Please design the outer tooth row of a two-row track sprocket. Another half drives it through four posts. Datum: the plane of the posts' ends, outward positive.

- Posts: 5 mm at the end, on a 13 mm radius, each in line with a tooth of the driving half. They hold 1.8 mm pilot holes, 8.5 mm deep.
- A metal spigot, 8 mm across, runs from the datum to +2.1 mm. It has a shoulder at the datum and a 12 mm washer at its end.
- Track: 3.6 mm barrels at 8 mm pitch, 20 to a turn, on a 25.57 mm radius. The windows are 2.7 mm wide, centred at +1 mm, and links may arrive 0.9 mm aside.
- Track horns pass 2.5 mm inward of the datum at their roots and 3.2 mm at their tips, which reach down to 16.3 mm from the axis.

It may have to carry the whole 0.35 N m. Both rows must line up however it is fitted. We build 4,000 a year.

A 2 mm disc fits between shoulder and washer with 0.1 mm to spare, and its teeth fall in the middle of the windows. It is moulded in ABS, which forms the teeth to shape. They taper on both sides over the last 1.5 mm to 0.8 mm tips, so a link that is 0.95 mm aside is still caught and drawn into line.

Four collars, 2 mm high, take the posts' ends with 0.2 mm of play. They carry the torque, 350 / 13 / 4 = 7 N each, so the screws only hold the halves together. Twenty teeth divide by four posts, so all four ways of fitting line up the rows. The screws pass 2.6 mm holes.

A ring behind the teeth stiffens the disc. It is 2 mm high like the collars, and so clears the horns by 0.5 mm when a link lies in line. The horn tips of a link that arrives 0.9 mm aside still pass it by 0.3 mm. But the teeth catch such a link only when the ring's edge is some 3 mm up its horns, where they stand 2.9 mm inward: 2.9 - 0.9 - 2 leaves nothing, and they may rub. The ring must come down to 1.7 mm, which leaves 0.3 mm there; the collars can stay. The teeth then hold the link within 0.35 mm, which leaves 0.15 mm as drawn and 0.45 mm with the lower ring. The centre hole is 8.2 mm, and four 10 mm holes lighten the disc.

The model, in FreeCAD:

```python
"""Outer sprocket half. A collar takes each post, so that the two rows of teeth lie in line whichever way it is put on.

z = 0 is the plane of the posts' ends; +z points inward, against the brief's count.
"""

from math import cos, pi, radians, sin, tan
import FreeCAD as App
import Part
from FreeCAD import Vector

PITCH = 8
KNUCKLE_R = 1.8
TEETH = 20
PITCH_R = PITCH / 2 / sin(pi / TEETH)
DISC_D, DISC_T, SEAT_R, FLANK_ANGLE = 53, 2, KNUCKLE_R + 0.2, 22
RELIEF_W, RELIEF_H = 0.6, 1.5  # each side of a tooth tapers to its tip, and draws a link that is pushed aside into line
DRUM_D, DRUM_H, LIGHTENING_R, LIGHTENING_D = 46, 2, 15, 10
POSTS = 4
POST_R = 13
POST_D = 5
COLLAR_H = 2
MOULD_PLAY = 0.2
TAPPING_CLEAR = 2.6
SPIGOT_D = 8
WALL = 1.5
ROOT_R = 0.4


def polar(radius, angle, z=0):
    return Vector(radius * cos(radians(angle)), radius * sin(radians(angle)), z)


def roots(moulding, z, radii):
    """The sharp edges, of the given radii, at which the ring and the collars rise from the disc, whose face lies at z."""
    level = [edge for edge in moulding.Edges if isinstance(edge.Curve, Part.Circle) and abs(edge.CenterOfMass.z - z) < 0.01]
    return [edge for edge in level if any(abs(edge.Curve.Radius - radius) < 0.01 for radius in radii)]


def ring(points):
    """The profile of (radius, z) points, turned about the z axis."""
    corners = [Vector(r, 0, z) for r, z in points]
    return Part.Face(Part.makePolygon(corners + corners[:1])).revolve(Vector(0, 0, 0), Vector(0, 0, 1), 360)


def toothed_disc():
    """One row of teeth with its stiffening drum on +z: a round seat for each barrel, straight flanks up to the tip circle, and tips relieved on both sides."""
    tip, full = DISC_D / 2, DISC_D / 2 - RELIEF_H
    lip = polar(SEAT_R, 90 + FLANK_ANGLE)
    flank = polar(3 * SEAT_R, FLANK_ANGLE)
    low_lip = Vector(lip.x, -lip.y, 0)
    seat = Part.Arc(lip, Vector(-SEAT_R, 0, 0), low_lip).toShape()
    flanks = Part.makePolygon([low_lip, Vector(lip.x + flank.x, -lip.y - flank.y, 0), lip + flank, lip])
    gap = Part.Face(Part.Wire([seat] + flanks.Edges)).extrude(Vector(0, 0, 3 * DISC_T))
    gap.translate(Vector(PITCH_R, 0, -2 * DISC_T))

    disc = ring([(0, 0), (0, -DISC_T), (full, -DISC_T), (tip, RELIEF_W - DISC_T), (tip, -RELIEF_W), (full, 0)])
    gaps = [gap.rotated(Vector(0, 0, 0), Vector(0, 0, 1), (i + 0.5) * 360 / TEETH) for i in range(TEETH)]
    lightening = [
        Part.makeCylinder(LIGHTENING_D / 2, 3 * DISC_T, polar(LIGHTENING_R, (i + 0.5) * 360 / POSTS, -2 * DISC_T))
        for i in range(POSTS)
    ]
    disc = disc.cut(gaps + lightening).removeSplitter()

    outer, inner = DRUM_D / 2, DRUM_D / 2 - WALL
    draft = DRUM_H / tan(radians(85))
    drum = ring([(inner, 0), (outer, 0), (outer - draft, DRUM_H), (inner + draft, DRUM_H)])
    disc = disc.fuse(drum).removeSplitter()
    return disc.makeFillet(ROOT_R, roots(disc, 0, (inner, outer)))


posts = [polar(POST_R, i * 360 / POSTS) for i in range(POSTS)]
collar_r = POST_D / 2 + WALL

half = toothed_disc()
half = half.fuse([Part.makeCone(collar_r, collar_r - 0.1, COLLAR_H, post) for post in posts]).removeSplitter()
half = half.makeFillet(ROOT_R, roots(half, 0, (collar_r,)))
half = half.cut([Part.makeCone((POST_D + MOULD_PLAY) / 2, POST_D / 2 + MOULD_PLAY, COLLAR_H, post) for post in posts])

holes = [Part.makeCylinder(TAPPING_CLEAR / 2, DISC_T + COLLAR_H, post - Vector(0, 0, DISC_T)) for post in posts]
holes.append(Part.makeCylinder((SPIGOT_D + MOULD_PLAY) / 2, DISC_T + COLLAR_H, Vector(0, 0, -DISC_T)))

result = half.cut(holes).removeSplitter()
Part.show(result)
```
